A hand-turned nut raises and lowers a 36 mm measuring screw through a horizontal bracket. Under the bracket, one piece must keep the nut in place and stop the screw from turning. The datum is the screw's axis at the bracket's underside.

- The nut's flange, 58 mm across and 8 mm thick, turns against the bracket's underside with 0.2 mm of total end play.
- The bracket has three M6 threads on a 77 mm circle, at 30, 150 and 270 degrees.
- A tommy screw, M12 with an 8 mm point, enters the screw's lengthwise groove at 90 degrees, 19 mm below the datum. The groove's floor lies 9 mm from the axis. Tightened, it also clamps the screw.
- Torque on the screw: up to 10 N m. Hanging weight: 50 N.
- A round post stands 65 mm from the axis.
- 30 a year, used indoors by hand.

Everything here is round about one axis, so the piece is turned from S235: 96 across and 30 high. That leaves 17 to the post.

From the top, a pocket 60 wide and 8.2 deep shuts the flange in. Its extra 0.2 is the end play. Below it a 36.1 bore steadies the screw.

The tommy screw's M12 thread crosses the wall 11 above the lower face. With 30 of wall it is well supported. At a mean radius of 13.5, 10 N m puts 740 N on its point. The thread passes midway between two of the fixing screws, 60 degrees from each.

Those three screws enter from below, with heads sunk 7 deep. Their holes clear the flange pocket by 5. Zinc plating suits a piece that hands touch.

The part in OpenSCAD (millimetres):

```openscad
// Gauge guide. z = 0 is its lower face, 30 below the bracket's underside.

$fn = 192;
eps = 0.01;

M = 6;  // screw size
CLEAR = 6.6;
COUNTERBORE = 11;
LEAD_IN = 0.8;
GAUGE_D = 36;
GUIDE_D = 96;
GUIDE_H = 30;
GAUGE_KEY_H = 11;
GAUGE_FLANGE_D = 58;
GAUGE_FLANGE_T = 8;
END_PLAY = 0.1;

// Places on a bolt circle.
module ring(circle, count, first = 0) {
    for (k = [0 : count - 1])
        rotate([0, 0, first + k * 360 / count])
            translate([circle / 2, 0, 0])
                children();
}

// Screw hole with its head recessed into the lower face.
module counterbore(thickness) {
    translate([0, 0, -eps]) {
        cylinder(d = CLEAR, h = thickness + 2 * eps);
        cylinder(d = COUNTERBORE, h = M + 1 + eps);
    }
}

module body() {
    outer = GUIDE_D / 2;
    bore = (GAUGE_D + 0.1) / 2;
    recess = (GAUGE_FLANGE_D + 2) / 2;
    seat = GUIDE_H - GAUGE_FLANGE_T - 2 * END_PLAY;  // shuts the nut's flange in

    rotate_extrude()
        polygon([
            [bore + LEAD_IN, 0],
            [outer - LEAD_IN, 0],
            [outer, LEAD_IN],
            [outer, GUIDE_H - LEAD_IN],
            [outer - LEAD_IN, GUIDE_H],
            [recess + LEAD_IN, GUIDE_H],
            [recess, GUIDE_H - LEAD_IN],
            [recess, seat],
            [bore, seat],
            [bore, LEAD_IN]
        ]);
}

difference() {
    body();
    ring(77, 3, 30) counterbore(GUIDE_H);
    translate([0, 0, GAUGE_KEY_H])
        rotate([-90, 0, 0])
            cylinder(d = 12, h = GUIDE_D / 2 + eps);
}
```
